Each wire drive has a stepper motor whose shaft is the lead screw. This plate stands on the rear end of the slide's base and holds the motor. Thirty are needed a year.

Datum: the underside of the base at its rear end, x forward. The base is 30 wide and has a step 7 long, 5 above the datum, that ends in an upright wall. In the step are clearance holes for M2.5 screws from below at x = 3.5, y = ±7, and a 2.5 mm dowel that stands 3 proud at x = 3.5, y = 0. The motor is a NEMA 11, 28 square, mounted from behind: pilot 22 × 2, four M2.5 threads only 2.5 deep on a 23 mm square, shaft 8 mm. Its axis is at z = 27.5. A stalled motor pulls the plate forward with 94 N. The next slide is 32.5 to the side, and a mirrored one begins above z = 45.5.

The screw must run parallel to the base's rail, so the plate needs one clear reference for each direction. The step's wall sets it lengthwise and squares it. The dowel enters a slot 3 × 2.55, long side along the rail, so it sets only the sideways position and doesn't fight the wall.

I mill it from 6061-T6, 7 thick to fill the step, and 30 wide. Its top at z = 41.5 is level with the motor's. A recess 22.1 across and 2.2 deep centres the pilot, and a 9.5 mm hole passes the shaft. The motor's four screws come from the front, and no stock length suits them: through 7 mm of plate an M2.5 × 10 would bottom in the 2.5 mm threads and leave the motor loose, and an 8 would catch only 1 mm. So I have M2.5 × 10 screws ground to 9 long and their ends chamfered, 120 a year. They catch 2 mm of thread and stop 0.5 short of its end.

The pull acts 22.5 above the foot. If the wall gave no help, the two M2.5 screws, 3.5 from the front edge, would share 94 × 22.5/3.5 = 604 N, or about 89 MPa each. Their threads go 8.6 up into the foot.

The model, in CadQuery:

```python
"""Slide motor plate."""

import cadquery as cq

PITCH = {2.5: 0.45, 3: 0.5, 4: 0.7, 5: 0.8}
CLEAR = {2.5: 2.9, 3: 3.4, 4: 4.5, 5: 5.5}
RUN_OUT = 2  # pitches that a blind hole is drilled past its thread
LEAD_IN = 0.4
PILOT_D, PILOT_H = 22, 2  # NEMA 11 and NEMA 17
PILOT_SEAT = PILOT_D + 0.1
SLIDE_W = 30
BASE_STEP = 5
SLIDE_AXIS = 27.5
SLIDE_PLATE_T = 7
SLIDE_MOTOR_PLATE_TOP, SLIDE_MOTOR_PLATE_CORNER, SLIDE_MOTOR_PLATE_HOLE = 41.5, 1.5, 9.5
PILOT_RECESS = PILOT_H + 0.2
FOOT_Y = 7
FOOT_THREAD = 8.6
DOWEL_SLOT = (3, 2.55, 3.5)  # in the plate's foot, along the rail: lengthwise the step's wall alone sets the plate, and squares it
WIRE_MOTOR_HOLES = 23


def tapped(body, face, points, d, depth):
    """Blind metric threads, with the tap drill's run-out below them."""
    return (
        body.copyWorkplane(face)
        .pushPoints(points)
        .circle(d / 2)
        .cutBlind(depth)
        .copyWorkplane(face)
        .pushPoints(points)
        .circle((d - PITCH[d]) / 2)
        .cutBlind(depth + RUN_OUT * PITCH[d])
    )


def upright_plate(t, width, bottom, top, corner):
    """A plate across x, from x = 0, with its two upper corners cut off."""
    return (
        cq.Workplane("XY", origin=(0, 0, bottom))
        .box(t, width, top - bottom, centered=(False, True, False))
        .edges("|X")
        .edges(">Z")
        .chamfer(corner)
    )


motor_face = cq.Workplane("YZ", origin=(0, 0, SLIDE_AXIS))
foot = cq.Workplane("XY", origin=(SLIDE_PLATE_T / 2, 0, BASE_STEP))

plate = upright_plate(SLIDE_PLATE_T, SLIDE_W, BASE_STEP, SLIDE_MOTOR_PLATE_TOP, SLIDE_MOTOR_PLATE_CORNER)

# NEMA 11 pilot
plate = (
    plate.copyWorkplane(motor_face)
    .circle(PILOT_SEAT / 2)
    .cutBlind(PILOT_RECESS)
    .faces("<X")
    .edges("%CIRCLE")
    .chamfer(LEAD_IN)
    .copyWorkplane(motor_face)
    .circle(SLIDE_MOTOR_PLATE_HOLE / 2)
    .cutBlind(SLIDE_PLATE_T)
)

# for M2.5 screws ground to 9 long: a stock length of 10 would bottom
plate = (
    plate.copyWorkplane(motor_face)
    .rarray(WIRE_MOTOR_HOLES, WIRE_MOTOR_HOLES, 2, 2)
    .circle(CLEAR[2.5] / 2)
    .cutBlind(SLIDE_PLATE_T)
)

plate = tapped(plate, foot, [(0, -FOOT_Y), (0, FOOT_Y)], 2.5, FOOT_THREAD)
plate = plate.copyWorkplane(foot).slot2D(*DOWEL_SLOT[:2]).cutBlind(DOWEL_SLOT[2])

result = plate
```
